We need the lid of a model servo that also mounts it. Sizes are in mm from the body's centre and underside, output at +x.

- Below: a 36×15.2 case at z 16.1 with a 33.9×13.1 rim, 2.4 high, cut away in a 4 mm square round each screw; four 1.6 screws on 33×12.2 reach z 20.9.
- Mounting: bush necks of 4.3 on 42.8×7.4 slip in from the ends of a 2 mm plate, underside z 19.1.
- Output, x 6.3: a 10×2.5 bearing from z 25.4 (72 N), a 6 mm shaft going out, a 12.8 wheel at z 19.6–22.4. The arm sweeps above z 29.3.
- Gear pins of 1.5 at x −2.5 (60 N) and −9.1 end at z 27.5; their gears, up to 12.6 wide, at z 25.2.
- Stops: at ±90° from +x, a 2.4 square head at z 23.9, reaching 6.15 from the output axis, must be stopped at 66 N.

Damp air, vibration; 200,000 a year.

The mounting plate settles the mould. I part it at the underside of the ears, with 0.5° of draft both ways. The bush slots run through the ears and open at their ends, so a straight pull forms them. The material is PA6-GF30 with walls of about 1 mm; the 12.8 mm wheel then clears the sides by about 0.14 mm.

The bearing is pressed 0.03 mm tight into a housing with 1 mm of wall, tied to both side walls so that 72 N doesn't rock it. A relieved shoulder touches only the outer ring.

The pins enter bosses by 2.2 mm. On the loaded one, 60 N over about 1.5 × 2 mm is 20 MPa.

For the stops, two lugs hang from the housing with flat faces, so the square head bears on about 2.0 mm², at 33 MPa. They join the side walls, which take the push.

The screws cut their own thread in 3.7 mm bosses with 1.3 mm pilots.

CAD program (build123d, mm):

```python
"""Top cover."""

from functools import cache
from build123d import *

LENGTH, WIDTH, CORNER_R = 36, 15.2, 1  # at the upper seam
UPPER_SEAM = 16.1
DRAFT = 0.5
EDGE_R = 0.25
WALL = 1
RIB, INNER_R = 0.8, 0.3
CORNER_STEP, CORNER_STEP_L = 0.1, 1.1  # the top cover's corners are set back under the ears
LEAD_IN = 0.3  # at moulded seats and sockets
EAR_SPAN, EAR_Z, EAR_T = 49.2, 19.1, 2
SLOT_PITCH_X, SLOT_PITCH_Y, SLOT_D, SLOT_THROAT = 42.8, 7.4, 4.3, 2.7
SHOULDER_Z, LEDGE_Z, ROOF_Z = 24.9, 27.9, 28.3
STEP_X, STEP_Z, LEDGE_HALF = -10.3, 26.9, 9.7  # the slope at the motor end finishes in a step
ROOF_W, ROOF_DRAFT = 13.6, 2
ROOF_FOOT, ROOF_TOP = (-16.7, 16.3), (-14.6, 13.6)  # the roof block's ends, at shoulder and at roof height
FRAME_X, FRAME_L, FRAME_W, FRAME_H = -7.55, 8.7, 0.55, 0.5  # rim of the label recess
DIMPLE_D, DIMPLE_DEPTH = 1.8, 0.08  # in the middle of the recess
BOSS_D, BOSS_H, SHAFT_HOLE = 12.4, 0.7, 6.3
SCREW_PITCH_X, SCREW_PITCH_Y = 33, 12.2
SCREW_PILOT = 1.3
PILOT_DEPTH = 7.8
COLUMN_D = 3.7
OUTPUT_X = 6.3
SPLINE_TOP = 32.3
MODULE = {1: 0.3, 2: 0.3, 3: 0.3, 4: 0.4}  # by stage, from the motor; 0.3 is the finest hob
PINION_TEETH = {1: 8, 2: 9, 3: 9, 4: 13}
WHEEL_TEETH = {1: 41, 2: 35, 3: 35, 4: 31}
WHEEL_FACE = {1: 0.9, 2: 1.6, 3: 2.4, 4: 2.8}
WHEEL_Z = {1: 16.35, 2: 17.55, 3: 22.7, 4: 19.6}  # undersides
PLAY = 0.05
END_FLOAT = 0.1
STACK_TOP = 25.2  # upper ends of the second and third gear
CENTRES = {n: MODULE[n] * (WHEEL_TEETH[n] + PINION_TEETH[n]) / 2 for n in MODULE}
CENTRE_X = OUTPUT_X - CENTRES[4]
TOWER_X = CENTRE_X - CENTRES[2]
PIN_TOP = 27.5
PIN_END_GAP = 0.15
PIN_CHAMFER = 0.2
PIN_SOCKET = 1.5
PIN_BOSS_D = 3.6
UPPER_BEARING, UPPER_BEARING_Z = (6, 10, 2.5), 25.4  # MR106: bore, outside, width
COVER_PRESS = 0.03
RING_RELIEF, RING_SHOULDER = 0.2, 0.45  # a shoulder touches one ring only
TRAVEL = 90  # each way from neutral
STOP_HEAD_W = 2.4
LUG_GAP, HOUSING_FLAT = 0.25, 6.4
STANDING = (Align.CENTER, Align.CENTER, Align.MIN)


def level(z):
    return Plane.XY.offset(z)


def screw_places():
    return GridLocations(SCREW_PITCH_X, SCREW_PITCH_Y, 2, 2)


def turned(profile):
    """A solid of revolution about z through (diameter, z) points."""
    with BuildPart() as blank:
        with BuildSketch(Plane.XZ):
            Polygon(*[(d / 2, z) for d, z in profile], align=None)
        revolve(axis=Axis.Z)
    return blank.part


def socket(d, depth, lead_in=LEAD_IN):
    """The room of a blind seat that opens downward at z = 0, with its lead-in."""
    return turned([(0, 0), (d + 2 * lead_in, 0), (d, lead_in), (d, depth), (0, depth)])


def cover_outside():
    with BuildPart() as shoulders:
        with BuildSketch(level(EAR_Z)):
            RectangleRounded(LENGTH, WIDTH, CORNER_R)
        extrude(amount=ROOF_Z - EAR_Z, taper=DRAFT)
        with BuildSketch(Plane.XZ):
            Polygon((-LENGTH / 2, EAR_Z), (LENGTH / 2, EAR_Z), (LENGTH / 2, SHOULDER_Z), (LEDGE_HALF, LEDGE_Z),
                    (-LEDGE_HALF, LEDGE_Z), (STEP_X, STEP_Z), (-LENGTH / 2, SHOULDER_Z), align=None)
            fillet(vertices().filter_by_position(Axis.Y, STEP_Z - EDGE_R, ROOF_Z), 2 * EDGE_R)
        extrude(amount=WIDTH, both=True, mode=Mode.INTERSECT)
        crown = [e for e in shoulders.edges() if e.bounding_box().min.Z > SHOULDER_Z - EDGE_R]
        rim = [e for e in crown if abs(e.center().Y) > WIDTH / 2 - CORNER_R or abs(e.center().X) > LENGTH / 2 - CORNER_R]
        fillet(rim, EDGE_R)

    with BuildPart() as roof:
        with BuildSketch(level(SHOULDER_Z)):
            Rectangle(LENGTH, ROOF_W)
        extrude(amount=ROOF_Z + FRAME_H - SHOULDER_Z, taper=ROOF_DRAFT)
        with BuildSketch(Plane.XZ):
            Polygon((ROOF_FOOT[0], SHOULDER_Z), (ROOF_FOOT[1], SHOULDER_Z), (ROOF_TOP[1], ROOF_Z), (ROOF_TOP[0], ROOF_Z), align=None)
            with Locations((FRAME_X, ROOF_Z)):
                Trapezoid(FRAME_L, FRAME_H, 80, align=(Align.CENTER, Align.MIN))
        extrude(amount=WIDTH, both=True, mode=Mode.INTERSECT)
        fillet([e for e in roof.edges() if e.center().Z > SHOULDER_Z + EDGE_R], EDGE_R / 2)
        with BuildSketch(level(ROOF_Z + FRAME_H)):  # label recess
            with Locations((FRAME_X, 0)):
                RectangleRounded(FRAME_L - 2 * FRAME_W, ROOF_W - 2 * FRAME_W - EDGE_R, EDGE_R)
        extrude(amount=-FRAME_H, taper=10, mode=Mode.SUBTRACT)
        dimple_r = DIMPLE_D**2 / (8 * DIMPLE_DEPTH)
        with BuildSketch(Plane.XZ):  # its dimple
            with Locations((FRAME_X, ROOF_Z - DIMPLE_DEPTH + dimple_r)):
                Circle(dimple_r)
            with Locations((FRAME_X, ROOF_Z)):
                Rectangle(DIMPLE_D, FRAME_H, align=(Align.MIN, Align.CENTER), mode=Mode.INTERSECT)
        revolve(axis=Axis((FRAME_X, 0, 0), (0, 0, 1)), mode=Mode.SUBTRACT)
        with Locations((OUTPUT_X, 0, ROOF_Z)):
            Cylinder(BOSS_D / 2, BOSS_H, align=STANDING)
        fillet(roof.edges().group_by(Axis.Z)[-1], EDGE_R)

    with BuildPart() as ears:
        with BuildSketch(level(EAR_Z)):
            RectangleRounded(EAR_SPAN, WIDTH, EDGE_R)
        extrude(amount=EAR_T, taper=DRAFT)
        with BuildSketch(level(EAR_Z)):
            with GridLocations(SLOT_PITCH_X, SLOT_PITCH_Y, 2, 2):
                Circle(SLOT_D / 2)
            with GridLocations(EAR_SPAN, SLOT_PITCH_Y, 2, 2):
                Rectangle(EAR_SPAN - SLOT_PITCH_X, SLOT_THROAT)
        extrude(amount=EAR_T, mode=Mode.SUBTRACT)
        fillet(ears.edges().group_by(Axis.Z)[-1], EDGE_R / 2)
    return shoulders.part, roof.part, ears.part


def cover_room():
    """The gear room under the top cover."""
    outside = UPPER_BEARING[1]
    lug_z = WHEEL_Z[4] + WHEEL_FACE[4] + LUG_GAP
    with BuildPart() as room:
        with BuildSketch(level(UPPER_SEAM)):
            Rectangle(LENGTH - 2 * WALL, WIDTH - 2 * WALL)
        extrude(amount=ROOF_Z - UPPER_SEAM, taper=DRAFT)
        with BuildSketch(Plane.XZ):
            Polygon((-LENGTH / 2, UPPER_SEAM), (LENGTH / 2, UPPER_SEAM), (LENGTH / 2, SHOULDER_Z - WALL), (LEDGE_HALF - WALL, LEDGE_Z - WALL),
                    (WALL - LEDGE_HALF, LEDGE_Z - WALL), (STEP_X + WALL / 2, STEP_Z - WALL), (-LENGTH / 2, SHOULDER_Z - WALL), align=None)
            fillet(vertices().filter_by_position(Axis.Y, SHOULDER_Z, ROOF_Z), 2 * INNER_R)
        extrude(amount=WIDTH, both=True, mode=Mode.INTERSECT)
        fillet([e for e in room.edges() if e.center().Z > EAR_Z + EAR_T and abs(e.center().Y) > WALL], INNER_R)
        with BuildSketch(Plane.XZ):
            Polygon((ROOF_FOOT[0] + WALL / 2, SHOULDER_Z - WALL), (ROOF_FOOT[1] - WALL / 2, SHOULDER_Z - WALL),
                    (ROOF_TOP[1] - WALL / 2, ROOF_Z - WALL), (ROOF_TOP[0] + WALL / 2, ROOF_Z - WALL), align=None)
            fillet(vertices().group_by(Axis.Y)[-1], 2 * INNER_R)
        extrude(amount=ROOF_W / 2 - WALL, both=True)

        with BuildSketch(level(UPPER_SEAM)):  # screw bosses
            with screw_places():
                Circle(COLUMN_D / 2)
        extrude(amount=ROOF_Z - UPPER_SEAM, taper=-DRAFT, mode=Mode.SUBTRACT)
        with BuildSketch(level(STACK_TOP + END_FLOAT)):  # pin bosses
            with Locations((TOWER_X, 0), (CENTRE_X, 0)):
                Circle(PIN_BOSS_D / 2)
        extrude(amount=ROOF_Z - STACK_TOP, mode=Mode.SUBTRACT)
        with BuildSketch(level(STACK_TOP + RIB)):  # their ribs
            with Locations((TOWER_X, 0), (CENTRE_X, 0)):
                Rectangle(RIB, WIDTH)
            with Locations((TOWER_X, 0)):
                Rectangle(OUTPUT_X - TOWER_X, RIB, align=(Align.MIN, Align.CENTER))
        extrude(amount=ROOF_Z - STACK_TOP, mode=Mode.SUBTRACT)
        with BuildSketch(level(UPPER_BEARING_Z)):  # bearing housing, tied to both side walls
            with Locations((OUTPUT_X, 0)):
                Circle(outside / 2 + WALL)
                Rectangle(HOUSING_FLAT, WIDTH)
        extrude(amount=ROOF_Z - UPPER_BEARING_Z, mode=Mode.SUBTRACT)
        with BuildSketch(level(lug_z)):  # stop lugs, on which the flats of the stop pin's head bear
            with Locations((OUTPUT_X - HOUSING_FLAT / 2, 0)):
                Rectangle(HOUSING_FLAT / 2, WIDTH, align=(Align.MIN, Align.CENTER))
            with Locations((OUTPUT_X, 0)):
                Circle(outside / 2 + PLAY, mode=Mode.SUBTRACT)
                with PolarLocations(WIDTH / 2, 2, -TRAVEL, 2 * TRAVEL, endpoint=True):
                    Rectangle(WIDTH, STOP_HEAD_W, mode=Mode.SUBTRACT)
        extrude(amount=UPPER_BEARING_Z - lug_z, mode=Mode.SUBTRACT)
    return room.part


@cache
def make_top_cover():
    _, outside, width = UPPER_BEARING
    skin, room = cover_outside(), cover_room()
    seat, relief = outside - COVER_PRESS, outside - 2 * RING_SHOULDER
    bearing_seat = turned([(0, 0), (outside + 2 * PLAY, 0), (seat, LEAD_IN), (seat, width), (relief, width), (relief, width + RING_RELIEF), (0, width + RING_RELIEF)])
    pin_socket = socket(PIN_SOCKET, PIN_TOP + PIN_END_GAP - STACK_TOP - END_FLOAT, PIN_CHAMFER)
    pilot = socket(SCREW_PILOT, PILOT_DEPTH, LEAD_IN / 2)
    with BuildPart() as cover:
        with BuildSketch(level(EAR_Z)):  # skirt below the ears
            RectangleRounded(LENGTH, WIDTH - 2 * CORNER_STEP, CORNER_R)
        extrude(amount=UPPER_SEAM - EAR_Z, taper=DRAFT)
        with BuildSketch(level(EAR_Z)):  # its flanks, flush with the middle case
            Rectangle(LENGTH - 2 * CORNER_STEP_L, WIDTH)
        extrude(amount=UPPER_SEAM - EAR_Z, taper=DRAFT)
        add(skin)
        add(room, mode=Mode.SUBTRACT)
        with Locations((OUTPUT_X, 0, UPPER_BEARING_Z)):
            add(bearing_seat, mode=Mode.SUBTRACT)
            Cylinder(SHAFT_HOLE / 2, SPLINE_TOP - UPPER_BEARING_Z, align=STANDING, mode=Mode.SUBTRACT)
        with Locations((TOWER_X, 0, STACK_TOP + END_FLOAT), (CENTRE_X, 0, STACK_TOP + END_FLOAT)):
            add(pin_socket, mode=Mode.SUBTRACT)
        with Locations((0, 0, UPPER_SEAM)), screw_places():
            add(pilot, mode=Mode.SUBTRACT)
    return cover.part


result = make_top_cover()
```
